- Last gear of a hobby gearmotor; it passes the drive to a push-on wheel. Heights are along its axis from the case's parting plane.
- Driven by a 12-tooth pinion, module 0.5, shift 0.3, axis 12 mm away, from 4.8 to 7.3. Ratio 3 to 1.
- Sits on the end of a steel core: 2.2 mm up to 6.2, 2.0 from 6.5 to its tip at 14, knurled to 2.15. The core's tip sets the position.
- A loose gear on the core ends at 5.0.
- Case: 5.6 mm hole with a 0.3 mm lead-in at the thrust face, thrust face at 7.5, outside at 9.6.
- Wheel socket: 5.4 round, flats 3.7 apart, from 10.6 to 18.4.
- 0.094 N m at stall, 200 rpm, 20 N on the bearing, side thrust 2.4 N.
- Greased; 80,000 a year.

Gear and wheel shaft are one acetal moulding, so the 0.094 N m goes straight from the teeth to the flats, and the press fit on the core carries no drive torque.

The pinion and ratio ask for 36 teeth. They stand from 5.2 to 7.3, which leaves 0.2 mm over the loose gear. The gear's outer face takes the side thrust on the case, with 0.2 mm of play.

The journal is 5.4 mm in the 5.6 mm hole, because the shaft swells a little over the knurl. Its pressure is 20 / (5.4 x 1.8) = 2.1 MPa, acceptable for greased acetal at 200 rpm or less.

The bore steps from 2.15 to 1.95 mm just past the core's shoulder, so the thin end is gripped and the thick part centred. It ends in a conical seat for the tip. A 1.2 mm hole right through lets the air out during pressing.

The model, in CadQuery:

```python
"""Output gear. Pressed home on the core's tip, which leaves 0.2 over the loose gear."""

import math
import cadquery as cq

SHAFT_D, SHAFT_FLATS, SHAFT_OUT = 5.4, 3.7, 9
CASE_HALF = 9.4
BEARING_RING_H = 0.2
RUN = 0.2
LEAD_IN = 0.3
PRESS = 0.05  # under the plain shaft, and so 0.2 under the crests of its knurl
MODULE, PRESSURE_ANGLE, BACKLASH, ROOT_ROUND = 0.5, math.radians(20), 0.07, 0.1
LARGE_TEETH = 36
LARGE_FORM = (-0.3, 1.15, 1.4)
OUTPUT_Z = (5.2, 7.3)
CORE_D = 2.2
CORE_L = 28
END_HOLE_D = 1.2
CORE_END_D, CORE_END_L = 2, 7.5  # the core's ends are thinner, so that the loose gear slips over their knurls
SHAFT_END = CASE_HALF + SHAFT_OUT


def polar(radius, angle):
    return radius * math.cos(angle), radius * math.sin(angle)


def half_tooth(teeth, shift, radius):
    """Half the angle that an involute tooth spans at that radius."""
    pitch_r = MODULE * teeth / 2
    pressure = math.acos(min(1, pitch_r * math.cos(PRESSURE_ANGLE) / radius))
    thickness = MODULE * (math.pi / 2 + 2 * shift * math.tan(PRESSURE_ANGLE)) - BACKLASH
    return thickness / (2 * pitch_r) + math.tan(PRESSURE_ANGLE) - PRESSURE_ANGLE - math.tan(pressure) + pressure


def gear_outline(teeth, form, z):
    """A spur gear at height z, with a gap on +x."""
    shift, addendum, dedendum = form
    pitch_r = MODULE * teeth / 2
    tip, root = pitch_r + MODULE * (addendum + shift), pitch_r - MODULE * (dedendum - shift)
    heel, foot = root + ROOT_ROUND, pitch_r * math.cos(PRESSURE_ANGLE)
    flank = [(r, half_tooth(teeth, shift, r)) for r in (foot, (foot + tip) / 2, tip)]
    step, span = 2 * math.pi / teeth, flank[0][1]
    gear = cq.Workplane("XY", origin=(0, 0, z)).moveTo(*polar(heel, step / 2 - span))
    for middle in ((k + 0.5) * step for k in range(teeth)):
        rising = [polar(r, middle - angle) for r, angle in flank]
        falling = [polar(r, middle + angle) for r, angle in reversed(flank)]
        gear = (
            gear.lineTo(*rising[0])
            .threePointArc(rising[1], rising[2])
            .lineTo(*falling[0])
            .threePointArc(falling[1], falling[2])
            .lineTo(*polar(heel, middle + span))
            .threePointArc(polar(root, middle + step / 2), polar(heel, middle + step - span))
        )
    return gear.close()


def shaft_end(start):
    """A TT shaft end along +z from start."""
    journal = CASE_HALF + BEARING_RING_H + RUN
    length = SHAFT_END - journal
    flats = cq.Workplane("XY", origin=(0, 0, journal)).box(
        SHAFT_D + 1, SHAFT_FLATS, length, centered=(True, True, False)
    )
    return (
        cq.Workplane("XY", origin=(0, 0, journal))
        .circle(SHAFT_D / 2)
        .extrude(length)
        .intersect(flats)
        .faces(">Z")
        .chamfer(LEAD_IN)
        .union(cq.Workplane("XY", origin=(0, 0, start)).circle(SHAFT_D / 2).extrude(journal - start))
    )


def bore(start):
    """A bore with a lead-in at its lower end. It steps down just beyond the core's shoulder, and ends in a seat for the core's tip."""
    step, seat = CORE_L / 2 - CORE_END_L, CORE_L / 2 - LEAD_IN
    core_r, grip_r = (CORE_D - PRESS) / 2, (CORE_END_D - PRESS) / 2
    return (
        cq.Workplane("XZ")
        .polyline([
            (0, start),
            (core_r + LEAD_IN, start),
            (core_r, start + LEAD_IN),
            (core_r, step),
            (grip_r, step + LEAD_IN),
            (grip_r, seat),
            (grip_r - LEAD_IN, seat + LEAD_IN),
            (END_HOLE_D / 2, seat + LEAD_IN),
            (END_HOLE_D / 2, SHAFT_END),  # right through: it vents the bore, and its pin bears on the far half of the mould
            (0, SHAFT_END),
        ])
        .close()
        .revolve(360, (0, 0, 0), (0, 1, 0))
    )


low, high = OUTPUT_Z
result = (
    gear_outline(LARGE_TEETH, LARGE_FORM, low)
    .extrude(high - low)
    .union(shaft_end(high))
    .cut(bore(low))
)
```
